The user of a hand tile cutter pushes a ball knob at the end of a long rod, which turns the cast head that scores and breaks the tile.

Measured along the rod from the floor of the head's socket:
- Socket: 11.5 mm bore, 28 mm deep, in aluminium. The joint is permanent and must not turn or pull out.
- Knob: the face of its neck at 280 mm and the ball's centre at 304 mm; M10 x 1.5 thread, 27 mm deep.
- Load: 120 N across the rod at the ball's centre, with no lasting bend.
- The rod swings above the cutter's two rails and stays at least 11 mm clear of them.
- Handled with wet, gritty hands, and in plain view.
- Yearly need: 40,000.

A straight round part with a step at each end is turned from bar. I choose 12 mm bright 11SMnPb30, which cuts cleanly and needs no work along its length, and chrome it for wet hands.

Bending is greatest at the socket's mouth, 276 mm from the ball. There the rod is 11.52 mm across: 33,100 N mm over 150 mm³ is 221 MPa, against a yield of about 400 MPa for cold-drawn bar.

The seat is 0.02 mm larger than the socket and 29 mm long, so the rod presses down to the floor before its step reaches the mouth. A 1 mm lead-in starts it straight. A plain seat can't be trusted to stop it turning: with each diameter held to ±0.009 mm, it may be only 0.002 mm tight. So I roll a straight knurl of 60 teeth on it, 11.8 mm over the crests, which bite 0.15 mm into the aluminium. The knurl lies between 2 and 16 mm from the socket's floor. The 12 mm of seat nearest the mouth, where bending is greatest, stay plain.

At the other end a shoulder at 280 mm meets the knob's neck. The M10 end is 24 mm long, short of the thread's full depth, so the shoulder seats first. A 7.7 mm relief beside the shoulder lets the thread run out.

CAD program (FreeCAD, mm):

```python
"""Lever rod. The end at z = 0 goes into the lever head, the other into the knob."""

import FreeCAD as App
import Part
from FreeCAD import Vector

ROD_D = 12
ROD_L = 304
ROD_LEAD = 1
SEAT_D, SEAT_TIGHT, ROD_IN_HEAD = 11.5, 0.02, 28  # the rod is pressed down to the seat's floor
SEAT_L = ROD_IN_HEAD + ROD_LEAD
KNURL_FROM, KNURL_TO = 2, 16  # from the socket's floor; the seat stays plain at the mouth, where bending is greatest
KNURL_D, KNURL_TEETH = 11.8, 60  # over the crests
KNURL_BAR = 0.5  # each crest is drawn as a square bar on edge, this wide across its corners, sunk into the seat
KNOB_THREAD = 10
ROD_IN_KNOB = 24
RELIEF_D = 7.7
RELIEF_L = 3

seat, bar, thread, shoulder = (SEAT_D + SEAT_TIGHT) / 2, ROD_D / 2, KNOB_THREAD / 2, ROD_L - ROD_IN_KNOB
profile = [
    (0, 0), (seat - ROD_LEAD / 2, 0), (seat, ROD_LEAD), (seat, SEAT_L), (bar, SEAT_L + ROD_LEAD), (bar, shoulder),
    (RELIEF_D / 2, shoulder), (RELIEF_D / 2, shoulder + RELIEF_L), (thread, shoulder + RELIEF_L),
    (thread, ROD_L - ROD_LEAD), (thread - ROD_LEAD, ROD_L), (0, ROD_L), (0, 0),
]
rod = Part.Face(Part.makePolygon([Vector(x, 0, z) for x, z in profile])).revolve(Vector(0, 0, 0), Vector(0, 0, 1), 360)

r, c = (KNURL_D - KNURL_BAR) / 2, KNURL_BAR / 2
square = Part.makePolygon([
    Vector(x, y, KNURL_FROM) for x, y in [(r + c, 0), (r, c), (r - c, 0), (r, -c), (r + c, 0)]
])
crest = Part.Face(square).extrude(Vector(0, 0, KNURL_TO - KNURL_FROM))
knurl = [crest.rotated(Vector(0, 0, 0), Vector(0, 0, 1), 360 * i / KNURL_TEETH) for i in range(KNURL_TEETH)]

result = rod.multiFuse(knurl)
Part.show(result)
```
